The top grip of a 6.4 kg portable compressor needs a softer, less slippery surface on its front half. The grip is a polypropylene bar, 34 mm high and 18 deep from the joint between the case halves. Its front edges are rounded, 8 mm at the top and 11 beneath. Measured from the case's left end, the hand holds it between x = 165 and 310, where the finger opening ends and the bar runs into the case. The soft surface is to run on to about x = 385, and toward the right the top edge slopes down. The soft surface must end at the joint, leave the finger opening below the bar free, and stay on when hands are wet or the case is dragged out of a car boot. 100,000 a year are needed.

A glued sleeve could peel, so the skin is thermoplastic elastomer moulded directly over the polypropylene bar. It covers the front and wraps over the top and round to the underside, where the fingers carry the 63 N weight.

The skin is 1.5 mm thick. Half a millimetre lies in a seat sunk into the bar, which backs the skin's edge against peeling, and 1 mm stands proud. That takes little from the finger opening.

Four grooves run along the flat of the front face, 1.4 mm wide and 3.3 apart, for grip. They are 0.6 mm deep and leave 0.9 mm of skin beneath. They stay between the two rounded edges, so their depth is even, and they open along the mould's pull.

The part in OpenSCAD (millimetres):

```openscad
// Front top pad.

$fn = 96;

HALF = 70;
HANDLE_HALF = 18;
HANDLE_TOP = 364;
PAD_RISE = 1;
PAD_SINK = 0.5;
HANDLE = [[-1, 134], [434, 134], [434, 335, 14], [352, HANDLE_TOP, 300], [91, HANDLE_TOP, 16], [42, 333, 300], [-1, 299, 14]];
HANDLE_HOLE = [[28, 200], [310, 200], [310, 330, 16], [98, 330, 14], [28, 280, 18]];
TOP_PAD = [
    [[164, 322], [288, 322], [420, 361], [420, 380], [170, 380]],
    [for (k = [0:3]) [[177, 344.5 + 3.3 * k], [294 + 3 * k, 344.5 + 3.3 * k]]]
];

DRAFT = 3;
STEPS = $fn / 4;  // facets in each rounded corner and fillet
EPS = 0.1;

// Unit normal to the left of the side from a to b
function normal(a, b) = let (n = [a.y - b.y, b.x - a.x]) n / norm(n);

// The points of corner b, between a and c
function corner(a, b, c, inset) =
    let (
        u = normal(a, b),
        v = normal(b, c),
        miter = (u + v) / (1 + u * v),
        point = [b.x, b.y]
    )
    len(b) == 2 ? [point + miter * inset] :
    let (
        centre = point + miter * b[2],
        radius = b[2] - inset,
        start = atan2(-u.y, -u.x),
        turn = acos(u * v)
    )
    [for (k = [0:STEPS])
        let (angle = start + turn * k / STEPS)
        centre + radius * [cos(angle), sin(angle)]];

// A polygon of corners [x, y] or [x, y, radius], with its sides moved in by inset.
function outline(corners, inset = 0) =
    let (n = len(corners))
    [for (i = [0:n - 1])
        each corner(corners[(i + n - 1) % n], corners[i], corners[(i + 1) % n], inset)];

// An outline drawn up through levels of [inset, z].
module prism(corners, levels) {
    rings = [for (l = levels) [for (p = outline(corners, l[0])) [p.x, p.y, l[1]]]];
    n = len(rings[0]);
    polyhedron(
        points = [for (ring = rings) each ring],
        faces = [
            [for (k = [0:n - 1]) k],
            for (i = [0:len(rings) - 2], k = [0:n - 1])
                let (a = i * n + k, b = i * n + (k + 1) % n)
                [a, a + n, b + n, b],
            [for (k = [n - 1:-1:0]) (len(rings) - 1) * n + k]
        ],
        convexity = 4
    );
}

// Levels of a drafted wall from z0 to the top of the handle, with a filleted top edge
function wall(inset, radius, z0) =
    let (
        zc = HANDLE_HALF - inset - radius,
        dc = inset + zc * tan(DRAFT) + radius / cos(DRAFT)
    )
    [
        [inset + z0 * tan(DRAFT), z0],
        for (k = [0:STEPS])
            let (angle = DRAFT + (90 - DRAFT) * k / STEPS)
            [dc - radius * cos(angle), zc + radius * sin(angle)]
    ];

// The handle, reaching EPS below z = 0
module handle(inset) {
    // The hole widens upward
    hole = [for (l = wall(inset, 11 - inset, -2 * EPS)) [-l[0], l[1]]];
    rim = hole[len(hole) - 1];

    difference() {
        prism(HANDLE, wall(inset, 8 - inset, -EPS));
        prism(HANDLE_HOLE, concat(hole, [[rim[0], rim[1] + EPS]]));
    }
}

// A cutter from a to b, along x, `width` wide.
module slot(a, b, width, z0) {
    translate([a.x, a.y - width / 2, z0])
        cube([b.x - a.x, width, 1]);
}

// A soft skin, moulded over the handle.
module soft_pad(zone, grooves) {
    floor_z = HANDLE_HALF + PAD_RISE - 0.6;
    difference() {
        intersection() {
            handle(-PAD_RISE);
            prism(zone, [[0, 0], [HALF * tan(2), HALF]]);
        }
        handle(PAD_SINK);
        for (g = grooves)
            slot(g[0], g[1], 1.4, floor_z);
    }
}

soft_pad(TOP_PAD[0], TOP_PAD[1]);
```
